Design the lever that carries one cage of a two-jawed underwater gripper and turns it through 50° from shut to open. Take the pivot as datum, with y toward the cage and x outward. The pivot is a fixed 5 mm steel pin across a 14.5 mm slot in the forearm. A 14 mm wide rack, module 2.5 with 20° flanks and its teeth thinned by 0.2 mm, slides along y with its pitch line 20 mm inward of the pivot, and moves toward the cage to open.

The cage's root begins at y = 82. Its fork straddles the lever with a 14.2 mm gap and takes two M3 screws across it at (1, 65) and (1, 75). Peak torque on the jaw is 4.5 N m. Everything runs wet in sea water with sand about, without grease. We need four a year.

Teeth, hub and arm can be one piece if it is printed, and at four a year PA12 powder printing needs no gear cutter. Nylon also runs wet on the steel pin without grease.

A pitch radius of 20 mm at module 2.5 is a 16-tooth gear, of which only five teeth are kept. The sector reaches 34° to one side of the rack line and 79° to the other, so it stays in mesh over the whole 50°. The peak puts 4.5 / 0.020 = 225 N on a tooth; at 14 mm width that is 225 / (14 × 2.5 × 0.3) = 21 MPa, which the nylon bears. The lever's teeth are thinned by 0.2 mm like the rack's, so backlash is 0.4 mm, for print error and grit.

The 14 mm thickness leaves 0.25 mm a side in the slot. The pivot hole is 5.25 mm. The arm is cranked outward and 11 mm wide at its narrow run; even the full 4.5 N m there gives 16 MPa. It ends at y = 81, just short of the cage's root.

The model, in CadQuery:

```python
"""Jaw lever. A sector of five teeth with its cranked arm; X outward, Y toward the cage."""

import math
import cadquery as cq

JAW_MODULE = 2.5
JAW_TEETH = 16
JAW_T = 14
CAGE_ROOT = 82
JAW_BOLTS = [(1, 65), (1, 75)]
CLEARANCE = {3: 3.4, 4: 4.5, 5: 5.5, 6: 6.6}


def polar(r, angle):
    return r * math.cos(math.radians(angle)), r * math.sin(math.radians(angle))


def flank(module, teeth, backlash):
    """One involute flank as (radius, half angle), from the root to the tip."""
    pitch, pressure = module * teeth / 2, math.radians(20)
    base, root = pitch * math.cos(pressure), pitch - 1.25 * module
    inv = lambda a: math.tan(a) - a
    half = lambda r: math.degrees((math.pi * module / 2 - backlash) / (2 * pitch) + inv(pressure) - inv(math.acos(min(base / r, 1))))
    low = max(base, root + 0.4 * module)
    radii = [low + (pitch + module - low) * k / 4 for k in range(5)]
    return [(root, half(root) + math.degrees(0.2 * module / root)), (root + 0.25 * module, half(root + 0.25 * module)), *((r, half(r)) for r in radii)]


x, tooth = JAW_BOLTS[0][0], 360 / JAW_TEETH
arm = [(4, -8), (19, 5), (19, 42), (x + 6, 58), (x + 6, CAGE_ROOT - 1), (x - 6, CAGE_ROOT - 1), (x - 6, 55), (8, 37), (8, 15), (-4, 7)]

# the sector runs from mid-gap to mid-gap
side = flank(JAW_MODULE, JAW_TEETH, 0.2)
gap_r = side[0][0] * math.cos(math.radians(tooth / 2 - side[0][1]))
sector = cq.Workplane("XY").moveTo(0, 0).lineTo(*polar(gap_r, 180 - 1.5 * tooth))
for k in range(-1, 4):
    up = [polar(r, 180 + k * tooth - a) for r, a in side]
    down = [polar(r, 180 + k * tooth + a) for r, a in side]
    sector = (
        sector.lineTo(*up[0])
        .lineTo(*up[1])
        .spline(up[2:], includeCurrent=True)
        .lineTo(*down[-1])
        .spline(down[-2:0:-1], includeCurrent=True)
        .lineTo(*down[0])
    )
sector = sector.lineTo(*polar(gap_r, 180 + 3.5 * tooth)).close().extrude(JAW_T / 2)

hub = cq.Workplane("XY").circle(10).extrude(JAW_T / 2)
arm_profile = cq.Sketch().polygon([*arm, arm[0]]).vertices().fillet(2)
lever = cq.Workplane("XY").placeSketch(arm_profile).extrude(JAW_T / 2)

result = (
    sector.union(hub)
    .union(lever)
    .mirror("XY", union=True)
    .faces(">Z")
    .workplane(origin=(0, 0, 0))
    .hole(5.25)
    .pushPoints(JAW_BOLTS)
    .hole(CLEARANCE[3])
)
```
